On top of a robot's hood is an opening into which a moving plate sinks. Below it run toothed belts. This piece lines the opening and keeps fingers out. Datum: tool shaft axis, and the underside of the hood's roof, depths downward.
- The plate's outline is a 30 mm radius round the shaft and 18.5 mm round a 16 mm guide rod 70 mm behind it. Its underside comes down to 100.5 mm, and 6 mm further if the stop is squeezed.
- A rubber stop, 46 mm across on the shaft axis, stands up from below to 110.5 mm. A collar on the shaft, 40 mm across and 10 mm high, lies under the plate and meets it.
- Screw heads begin at 115 mm; a motor stands 106 mm behind the shaft.
- The roof's opening is 5 mm larger than the plate all round. Under the roof, the hood's inner walls follow a band round three circles, of 17 mm radius at (−31, ±26) and 25 mm at (82, 0). M3 screws come through the roof at (−35, ±35) and (101, 0).
- No load but a hand's push; dry hall, up to 40 °C.
- 600 needed each year.

What matters is a floor that leaves no way to the belts and still lets the plate reach its stop. The liner is a deep cup, injection moulded in dark grey ABS with 2 mm walls.

Its floor's top lies 110.5 mm down, 10 mm under the plate at first touch, so 4 mm remain when the stop gives by 6. The holes in the floor are 48 mm for the stop and 19 mm for the rod, which leaves gaps of 1 and 1.5 mm.

The walls follow the plate's outline. They stand 5 mm off it at the mouth and 3 mm at the floor, and that taper is the draft that lets the core out. A flange lies under the hood's roof, with three short bosses for threaded inserts, since M3 screws wouldn't hold in a 2 mm wall.

The model, in build123d:

```python
"""Turret liner. x runs backward from the shaft's axis and z points up; the underside of the hood's roof is at z = 699."""

import math
from functools import cache
from build123d import *

CENTRE = [(0, 0)]


def paired(*spots):
    """Each place with its mirror image across y = 0."""
    return [(x, side * y) for x, y in spots for side in ((-1, 1) if y else (1,))]


HOOD_WALL = 3
TURRET_TOP = 702
TURRET_DRAFT = 1.2
TURRET = [(-31, -26, 20), (82, 0, 28), (-31, 26, 20)]  # the circles at its corners
TURRET_SCREWS, TURRET_GAP, LINER_WALL, LINER_LOW, LINER_TAPER = paired((-35, 35), (101, 0)), 5, 2, 586.5, 2
ROD_X = 70
TIE_R = 30
TIE_END_R = 18.5
ROD_WAY = 19
BUFFER_D = 46
CUT = Mode.SUBTRACT
STANDING = (Align.CENTER, Align.CENTER, Align.MIN)
FLIP = Rot(0, 180, 0)


def places(spots, z, down=False, on=Location()):
    """A place at each spot on the height z; its own z axis leaves the face."""
    return [on * Pos(x, y, z) * (FLIP if down else Location()) for x, y in spots]


def girdle(circles, z=0, grow=0):
    """The outline of a band round circles (x, y, r) that are listed against the clock."""
    discs = [(Vector(x, y), r + grow) for x, y, r in circles]
    ways = []
    for (a, ra), (b, rb) in zip(discs, discs[1:] + discs[:1]):
        ways.append(math.atan2((b - a).Y, (b - a).X) - math.acos((ra - rb) / (b - a).length))
    with BuildSketch(Plane.XY.offset(z)) as sketch:
        with BuildLine():
            for k, ((a, ra), (b, rb)) in enumerate(zip(discs, discs[1:] + discs[:1])):
                sweep = (ways[k] - ways[k - 1]) % math.tau
                start, middle, end = [Vector(math.cos(t), math.sin(t)) for t in (ways[k - 1], ways[k - 1] + sweep / 2, ways[k])]
                ThreePointArc(a + start * ra, a + middle * ra, a + end * ra)
                Line(a + end * ra, b + end * rb)
        make_face()
    return sketch.sketch


def slab(sketch, z0, z1, mode=Mode.ADD):
    extrude(Pos(0, 0, z0) * sketch, z1 - z0, dir=(0, 0, 1), mode=mode)


def boss(d, z0, z1, spots=CENTRE, mode=Mode.ADD):
    with Locations(*places(spots, min(z0, z1))):
        Cylinder(d / 2, abs(z1 - z0), align=STANDING, mode=mode)


def turret_outline(z, inset=0):
    return girdle(TURRET, z, (TURRET_TOP - z) * math.tan(math.radians(TURRET_DRAFT)) - inset)


def tie_outline(z=0, grow=0):
    return girdle([(0, 0, TIE_R), (ROD_X, 0, TIE_END_R)], z, grow)


@cache
def liner_room():
    top = TURRET_TOP - HOOD_WALL
    with BuildPart() as room:
        loft([tie_outline(LINER_LOW + LINER_WALL, TURRET_GAP - LINER_TAPER), tie_outline(top, TURRET_GAP)], ruled=True)
        fillet(room.edges().group_by(Axis.Z)[0], 1)
        for d, x in ((BUFFER_D + 2, 0), (ROD_WAY, ROD_X)):  # its floor keeps fingers from the belts, 10 under the tie plate at its stop
            boss(d, LINER_LOW, top, [(x, 0)])
        boss(4, top - 7, top, TURRET_SCREWS)
    return room.part


@cache
def liner_body():
    top = TURRET_TOP - HOOD_WALL
    with BuildPart() as body:
        loft([tie_outline(LINER_LOW, TURRET_GAP + LINER_WALL - LINER_TAPER), tie_outline(top, TURRET_GAP + LINER_WALL)], ruled=True)
        slab(turret_outline(0, HOOD_WALL + (TURRET_TOP * math.tan(math.radians(TURRET_DRAFT))) + 0.5), top - LINER_WALL, top)
        with Locations(*places(TURRET_SCREWS, top - 9)):
            Cone(3.7, 3.9, 8, align=STANDING)
    return body.part


with BuildPart() as liner:
    add(liner_body())
    add(liner_room(), mode=CUT)

result = liner.part
```
